In each pole of a 160 A DC breaker, this conductor joins the lower cable to the moving contact's braids and heats the overload bimetal. Datum (mm): u from the case's lower end, h from the panel, x from the pole's middle.
- Cable lug: on h 31, M8 bolt at u 9.5, 12 Nm.
- Case seat: h 28, in a bay 22.6 wide; M3 screws from behind at u 17.5, x ±7.3. Case floor: h 4.
- Baffle at u 23.5–25.5: notch 6.3 wide.
- Bimetal, 15 wide, on a face at u 29.5; steel yoke on the opposite face at u 26.5, with 18 between its legs. Shared 2.5 mm rivets: h 17.5, x ±3.6.
- Two braids, 7.2 wide: x ±6.1, on h 7, ending at u 56.
- Heat: about 3 W beside the bimetal at 160 A.
- Short circuit: 20 kA for an instant.
- Needed: 100,000 a year.

One strip has to be a cool terminal at one end and a heater in the middle. It is stamped and bent from 3 mm brass, then silver plated for the joints. Brass has about 3.6 times the resistance of copper; copper necks would have to shrink to under 5 mm² for the same heat.

The pad is 21 mm wide and carries 160 / 63 = 2.5 A/mm², or 3.6 across the two M3 holes. Past the pad the strip narrows to 5.5 mm, which also passes the baffle's notch. About 33 mm of neck at 16.5 mm² has 0.12 mΩ, and 160² × 0.00012 = 3 W.

The necks lie on either side of the bimetal's seat, so it is warmed from both. They don't keep the heat in: the 10 mm of neck between seat and pad passes a watt for every 5 K, so the 3 W can lift the seat only some 15 K above the pad, and much of it leaves by the cable. The breaker must therefore be calibrated with 70 mm² cables on its terminals. The seat is 16 mm wide and clears the yoke's legs by 1 mm a side.

The inner end widens again to 19.6 mm, as the two braids span 19.4.

CAD program (OpenSCAD, mm):

```openscad
// Load conductor. Here x is the brief's u, y its h and z its x.

$fn = 96;
eps = 0.01;

FLOOR = 4;
PAD_H = 31;
PAD_W = 21;
COPPER = 3;
HEATER_W = 16;
NECK_W = 5.5;
BOLT_U = 9.5;
FIX_U = 17.5;
FIX_X = 7.3;
HEATER_U = 28;
BRAID_START = 0.5;
BRAID_END = 56;
RIVET_H = 17.5;
RIVET_X = 3.6;
HEATER_L = 11;
HEATER_R = 1.5;
BEND_R = 3;     // inside radius of the folds

PAD_MID = PAD_H - COPPER / 2;
LEG_MID = FLOOR + COPPER / 2;

// Points of an arc about c, from angle a to angle b.
function arc(c, r, a, b, n = $fn / 4) =
    [for (i = [0 : n]) c + r * [cos(a + (b - a) * i / n), sin(a + (b - a) * i / n)]];

// Sketch x along y, sketch y along z, extruded along x.
module on_yz() {
    rotate([90, 0, 90]) children();
}

// Sketch x along z, sketch y along x, extruded along y.
module on_zx() {
    rotate([0, -90, -90]) children();
}

// Brass strip, COPPER thick: bolt pad on top, leg down, braid end at the floor.
module fold() {
    mid_r = BEND_R + COPPER / 2;
    outer_r = BEND_R + COPPER;
    top = [HEATER_U - mid_r, PAD_MID - mid_r];
    bottom = [HEATER_U + mid_r, LEG_MID + mid_r];
    linear_extrude(PAD_W, center = true)
        polygon(concat(
            [[BRAID_START, PAD_H]],
            arc(top, outer_r, 90, 0),
            arc(bottom, BEND_R, 180, 270),
            [[BRAID_END, FLOOR + COPPER], [BRAID_END, FLOOR]],
            arc(bottom, outer_r, 270, 180),
            arc(top, BEND_R, 0, 90),
            [[BRAID_START, PAD_H - COPPER]]
        ));
}

// Width of the strip along its run.
module outline() {
    half = [
        [PAD_W / 2, 0],
        [PAD_W / 2, 21.5],
        [NECK_W / 2, 23],
        [NECK_W / 2, BRAID_END - 10],
        [PAD_W / 2 - 0.7, BRAID_END - 7],
        [PAD_W / 2 - 0.7, 60]
    ];
    polygon(concat(half, [for (i = [len(half) - 1 : -1 : 0]) [-half[i][0], half[i][1]]]));
}

module heater_pad() {
    on_yz()
        translate([RIVET_H, 0, HEATER_U - COPPER / 2])
            linear_extrude(COPPER)
                offset(r = HEATER_R)
                    square([HEATER_L - 2 * HEATER_R, HEATER_W - 2 * HEATER_R], center = true);
}

module pad_holes(bolt_u, fix_u) {
    on_zx()
        translate([0, 0, PAD_H - COPPER - eps]) {
            translate([0, bolt_u, 0])
                cylinder(d = 8.4, h = COPPER + 2 * eps);
            for (x = [-FIX_X, FIX_X])
                translate([x, fix_u, 0])
                    cylinder(d = 3, h = COPPER + 2 * eps);
        }
}

module rivet_holes() {
    on_yz()
        for (x = [-RIVET_X, RIVET_X])
            translate([RIVET_H, x, HEATER_U - COPPER / 2 - eps])
                cylinder(d = 2.6, h = COPPER + 2 * eps);
}

difference() {
    union() {
        intersection() {
            fold();
            on_zx() linear_extrude(PAD_H + 1) outline();
        }
        heater_pad();
    }
    pad_holes(BOLT_U, FIX_U);
    rivet_holes();
}
```
